A drone's inspection camera nods from straight down to straight up in a slot in the nose. This piece holds the camera and turns with it.

Datum: centre of the tilt axis; x along the axis, y backward from the lens.
- Camera: 24 x 19 mm board, its front at y 6.6, holes at x ±9.5, z ±7. The 14 mm lens reaches y −8.8. A foam ring round it, 16.6 mm outside and 2.5 mm thick, lies against a shoulder at y −4.8 and keeps dust out.
- A separate cover closes the rear and presses on the board. Its four 2.2 mm tapping screws run through the board's holes and end at y 1.
- Left: servo horn, 11 mm along y, 5 mm along z and 2.5 mm thick, inner face at x −15; 0.2 N m at stall.
- Right: hollow pivot with a 9 mm nose, from x 17.7 in to 12.2; removable. The camera's lead runs through it.
- Slot: 37 mm wide, with a wall 16.5 mm behind the axis.
- Drips and dust; 150 a year.

The housing needs a hollow snout, two hubs and inner bosses in one piece, and 150 a year won't pay for a mould. So it is sintered in PA12 with 1.5 mm walls, lens down.

It is 35.4 mm wide over the hubs, which leaves 0.8 mm a side. Its rear edge, 8.7 mm behind the axis and 23 mm high, swings at about 14 mm, clear of the wall.

The left hub has a slot 2.7 mm deep for the horn. At stall the horn's ends press with about 27 N, or 2 MPa, which nylon bears easily.

The right hub is bored 9.1 mm for the pivot, and the bore opens into the housing so that the lead can pass. A set screw from below holds the pivot. A round hub would leave it 2.6 mm of nylon to grip, so both hubs are drawn down by 2.5 mm, which gives 5.1. The bore and the screw's pilot are drilled to size after printing.

Four 5 mm bosses carry the board.

CAD program (build123d, mm):

```python
"""Camera housing. Snout with two hubs: the left one is slotted for the servo's horn, the right one bored for the stub and its set screw."""

from build123d import *

TAPPING_PILOT = 1.7
QUARTERS = [(1, -1), (1, 1), (-1, 1), (-1, -1)]
WALL = 1.5
GAP = 0.3
CAMERA_ROWS = [(-9, 18.5, 17.5, 4), (-7.5, 21, 19.5, 4.5), (-3, 23, 21, 5), (1.5, 25.5, 22.4, 4.5), (5.5, 27.6, 23, 4.2), (8.7, 28, 23, 4.2)]
CAMERA_FRONT = CAMERA_ROWS[0][0]
CAMERA_SPLIT = CAMERA_ROWS[-1][0]
CAMERA_FACET = (9.3, 35)  # the snout's four corners are cut off: distance from the lens's axis at the front, and slope
HUB_R, HUB_DROP, HUB_END, LENS_D = 7.2, 2.5, 17.7, 14
SNOUT_EDGE = 0.8
LENS_SEAT = -6.5
CAMERA_BOARD_Y = 6.6
CAMERA_SCREWS = [(sx * 9.5, sz * 7) for sx, sz in QUARTERS]
HORN, HORN_FLOOR = (11, 5, 2.5), -15
STUB_NOSE_D = 9
STUB_SEAT_D = STUB_NOSE_D + 0.1
STUB_SEAT = 9
SET_SCREW_X = 15
SET_SCREW_PILOT = 2.5
HANGING = (Align.CENTER, Align.CENTER, Align.MAX)
ALONG_X, ALONG_Y = Rot(0, 90, 0), Rot(-90, 0, 0)


def camera_rows(inset=0, rows=CAMERA_ROWS):
    sections = []
    for y, width, height, radius in rows:
        with BuildSketch(Plane.XZ.offset(-y)) as outline:
            RectangleRounded(width - 2 * inset, height - 2 * inset, radius - inset)
        sections.append(outline.sketch.face())
    return sections


with BuildPart() as housing:
    loft(camera_rows())
    for angle in range(45, 360, 90):
        split(bisect_by=Plane(Rot(0, angle, 0) * Pos(0, CAMERA_FRONT, CAMERA_FACET[0]) * Rot(CAMERA_FACET[1], 0, 0)), keep=Keep.BOTTOM)
    chamfer(housing.faces().sort_by(Axis.Y)[0].edges(), SNOUT_EDGE)
    with BuildSketch(Plane.YZ):
        with Locations((0, -HUB_DROP / 2)):
            SlotCenterToCenter(HUB_DROP, 2 * HUB_R, rotation=90)
    extrude(amount=HUB_END, both=True)
    chamfer(housing.edges().filter_by(lambda edge: abs(edge.center().X) > HUB_END - 0.1), 0.4)
    loft(camera_rows(WALL, [(LENS_SEAT, 21.4, 19.9, 9), *CAMERA_ROWS[2:], (CAMERA_SPLIT + 1, *CAMERA_ROWS[-1][1:])]), mode=Mode.SUBTRACT)
    with Locations(*[Pos(x, CAMERA_BOARD_Y, z) * ALONG_Y for x, z in CAMERA_SCREWS]):
        Cylinder(2.5, 7.5, align=HANGING)
        Hole(TAPPING_PILOT / 2, 6.5)
    with Locations(Pos(0, CAMERA_FRONT, 0) * ALONG_Y):
        Hole(LENS_D / 2 + GAP, 3)
    with Locations(Pos(HUB_END, 0, 0) * ALONG_X):
        CounterSinkHole(STUB_SEAT_D / 2, STUB_SEAT_D / 2 + 0.3, STUB_SEAT, 90)
    with Locations((SET_SCREW_X, 0, 0)):
        Cylinder(SET_SCREW_PILOT / 2, HUB_R + HUB_DROP + 1, align=HANGING, mode=Mode.SUBTRACT)
    with Locations((HORN_FLOOR, 0, 0)):
        Box(4, HORN[0] + GAP, HORN[1] + GAP, align=(Align.MAX, Align.CENTER, Align.CENTER), mode=Mode.SUBTRACT)

result = housing.part
```
